Cover for a radio modem on the flat plastic roof of the boat's electronics case. Rain and spray must stay out, and radio heat is only 1 W.

Use the middle of the four fixing points as datum; they are 17 mm to each side and 105 mm ahead and aft. The screws are 3.5 mm, thread-forming, and come up from inside the case, reaching 9.5 mm above the roof.
- A whip aerial's base, 17 mm across, stands 170 mm ahead; a mast's, 24 mm across, 154 mm aft.
- Cables come up through a 12 mm hole, 6 mm ahead.
- The modem is 26 × 56 × 14 mm, centred 58 mm ahead. It hangs by two ears, with 2.9 mm screws 36 mm apart, and its mounting face is 26 mm above the roof.
- The joint has a 4 mm foam gasket that seals at 2.7 mm.

Fifty boats a year, one cover each.

The seal must be squeezed by a set amount, whoever tightens the screws. So four 8 mm bosses stand directly on the roof, while the rim ends 2.7 mm above it. The foam is pressed by a third, and more torque cannot crush it.

The bosses have 2.8 mm pilot holes, 12 mm deep, for the 9.5 mm of screw. Two shorter posts hang from the ceiling to 26 mm above the roof and take the modem's ears. Sintered PA12 makes shell and posts in one piece without a mould, and paint seals its pores against rain.

The cover is 265 mm long and 65 mm wide at its rim, and stands 38 mm above the roof, with a 3 mm wall. It leaves 9.6 mm to the mast's base and more to the whip's. Its sides lean in by 12°, and the upper edge is rounded to 5 mm. Nothing pierces the shell, so the gasket is the only joint to keep tight.

CAD program (CadQuery, mm):

```python
"""Radio box."""

import cadquery as cq

PILOT = {2.9: 2.3, 3.5: 2.8}  # for thread-forming screws
EAR_REACH = 5
RADIO_SIZE = (66, 266, 38)
RADIO_RADIUS = 22
RADIO_DRAFT = 12
RADIO_WALL = 3
RADIO_SCREWS = [(x, y) for x in (-17, 17) for y in (-105, 105)]
RADIO_BOSS_D = 8
RADIO_GASKET_GAP = 2.7
MODEM_Y, MODEM, MODEM_Z = -58, (26, 56, 14), 26


def ears_of(units):
    return [(x + way * (size[0] / 2 + EAR_REACH), y) for (x, y), size in units.values() for way in (-1, 1)]


def radio_block(inset):
    width, length, height = RADIO_SIZE
    outline = cq.Sketch().rect(width - 2 * inset, length - 2 * inset).vertices().fillet(RADIO_RADIUS - inset)
    return (
        cq.Workplane("XY")
        .placeSketch(outline)
        .extrude(height - inset, taper=RADIO_DRAFT)
        .faces(">Z")
        .edges()
        .fillet(5 - inset)
    )


MODEM_SCREWS = ears_of({"Modem": ((0, MODEM_Y), MODEM)})

roof = RADIO_SIZE[2] - RADIO_WALL
below_rim = cq.Workplane("XY", origin=(0, 0, RADIO_GASKET_GAP)).rect(RADIO_SIZE[0] + 10, RADIO_SIZE[1] + 10).extrude(-10)

box = (
    radio_block(0)
    .cut(radio_block(RADIO_WALL))
    .cut(below_rim)  # the rim stands on the gasket, the bosses on the case's roof
    .copyWorkplane(cq.Workplane("XY"))
    .pushPoints(RADIO_SCREWS)
    .circle(RADIO_BOSS_D / 2)
    .extrude(roof + 1)
    .copyWorkplane(cq.Workplane("XY"))
    .pushPoints(RADIO_SCREWS)
    .circle(PILOT[3.5] / 2)
    .cutBlind(12)
    .copyWorkplane(cq.Workplane("XY", origin=(0, 0, MODEM_Z)))
    .pushPoints(MODEM_SCREWS)
    .circle(3.5)
    .extrude(roof - MODEM_Z + 1)
    .copyWorkplane(cq.Workplane("XY", origin=(0, 0, MODEM_Z)))
    .pushPoints(MODEM_SCREWS)
    .circle(PILOT[2.9] / 2)
    .cutBlind(9)
)

result = box
```
